100,000 a year, two per robot vacuum: the last gear of the wheel drive, which turns the wheel's steel axle.

Measure along the axle from the inboard floor of the gear case; millimetres.
- Driving pinion: nylon, 12 teeth, module 0.7, 20°, profile shift +0.3. Its axis is 20.3 away and its teeth run from 0.3 to 5.6. The ratio is 46:12.
- Axle: round, 4.96, up to 2.3; then a hexagonal collar 7 across flats up to 4.8. It is pushed in from the outboard side.
- Another gear turns beyond 5.6, so stay below that. Round the axle, stay below 5.1: there the cover's bearing boss begins, 11 across.
- The case wall is at a radius of 17.3.

Torque is 0.115 N m in normal driving and 0.8 N m if the wheel is stalled and the driver's current limit fails. The wheel turns at 78 rpm, both ways. The case is greased but not fully sealed against dust.

The centre distance and ratio fix 46 teeth with a shift of -0.3. The tip radius is then 16.6, which clears the case wall by 0.7.

I mould the gear in acetal: it runs well against nylon and needs no cutting. At stall the tooth force is 0.8 / 0.0161 = 50 N. On a face 4.5 wide, with a form factor of about 0.4, that bends the tooth root with 50 / (4.5 × 0.7 × 0.4) = 40 MPa. Acetal bears this for a short stall; normal driving asks a seventh.

A press fit alone could creep and slip, so a hexagonal pocket 2.5 deep takes the torque from the collar. The round bore of 4.88 grips the shaft and keeps the gear centred.

One face is cored out to leave a web of 1.8 and a rim of 1.5 under the teeth. Similar sections shrink evenly and keep the gear round. The hub, 12 across, leaves about 1.9 outside the hexagon's corners.

The part in FreeCAD (millimetres):

```python
"""Axle gear. z = 0 is its outboard face, 4.8 from the case's inboard floor; +z points inboard."""

import math
import FreeCAD as App
import Part
from FreeCAD import Vector


def polar(radius, angle):
    return Vector(radius * math.cos(math.radians(angle)), radius * math.sin(math.radians(angle)), 0)


PRESSURE_ANGLE, BACKLASH = 20, 0.16  # backlash of a pair, in modules
WHEEL_3 = (46, 0.7, -0.3)
GEAR_W = 4.5
AXLE_X = (109, 118, 126.7, 129.2, 135)
AXLE_D = 4.96
AXLE_COLLAR = 7


def hexagon(across_flats):
    return Part.Face(Part.makePolygon([polar(across_flats / math.sqrt(3), 60 * k) for k in range(7)]))


def cone(d, z0, z1, draft):
    """A cone on the z axis from z0 to z1; it narrows on the way."""
    height = abs(z1 - z0)
    return Part.makeCone(d / 2, d / 2 - height * math.tan(math.radians(draft)), height,
                         Vector(0, 0, z0), Vector(0, 0, z1 - z0))


def tip_radius(gear):
    teeth, module, shift = gear
    return module * (teeth / 2 + shift + (1 if teeth > 16 else 0.9))


def root_radius(gear):
    teeth, module, shift = gear
    return module * (teeth / 2 + shift - 1.25)


def gear_outline(gear):
    """Involute spur teeth, the first one on +x."""
    teeth, module, shift = gear
    angle, tip, root = math.radians(PRESSURE_ANGLE), tip_radius(gear), root_radius(gear)
    base = module * teeth / 2 * math.cos(angle)
    thick = math.pi / 2 + 2 * shift * math.tan(angle) - BACKLASH / 2

    def half(r):
        roll = math.acos(min(base / r, 1))
        return math.degrees(thick / teeth + math.tan(angle) - angle - math.tan(roll) + roll)

    def at(k, way, r):
        return polar(r, 360 * k / teeth + way * half(r))

    foot = base if base > root + 0.1 else root
    middle = (foot + tip) / 2
    edges = []
    for k in range(teeth):
        if foot > root:
            edges.append(Part.makeLine(at(k, -1, root), at(k, -1, foot)))
        edges.append(Part.Arc(at(k, -1, foot), at(k, -1, middle), at(k, -1, tip)).toShape())
        edges.append(Part.makeLine(at(k, -1, tip), at(k, 1, tip)))
        edges.append(Part.Arc(at(k, 1, tip), at(k, 1, middle), at(k, 1, foot)).toShape())
        if foot > root:
            edges.append(Part.makeLine(at(k, 1, foot), at(k, 1, root)))
        edges.append(Part.makeLine(at(k, 1, root), at(k + 1, -1, root)))
    return Part.Face(Part.Wire(edges))


def spur(gear, width, hub):
    """A moulded wheel with an even web: it is cored from its face at z = 0."""
    wheel = gear_outline(gear).extrude(Vector(0, 0, width))
    core = cone(2 * root_radius(gear) - 3, 0, width - 1.8, 3).cut(cone(hub, width, -1, 1))
    return wheel.cut(core)


gear = spur(WHEEL_3, GEAR_W, 12)
gear = gear.cut(hexagon(AXLE_COLLAR + 0.04).extrude(Vector(0, 0, AXLE_X[3] - AXLE_X[2])))
gear = gear.cut(Part.makeCylinder((AXLE_D - 0.08) / 2, GEAR_W))

result = gear
Part.show(result)
```
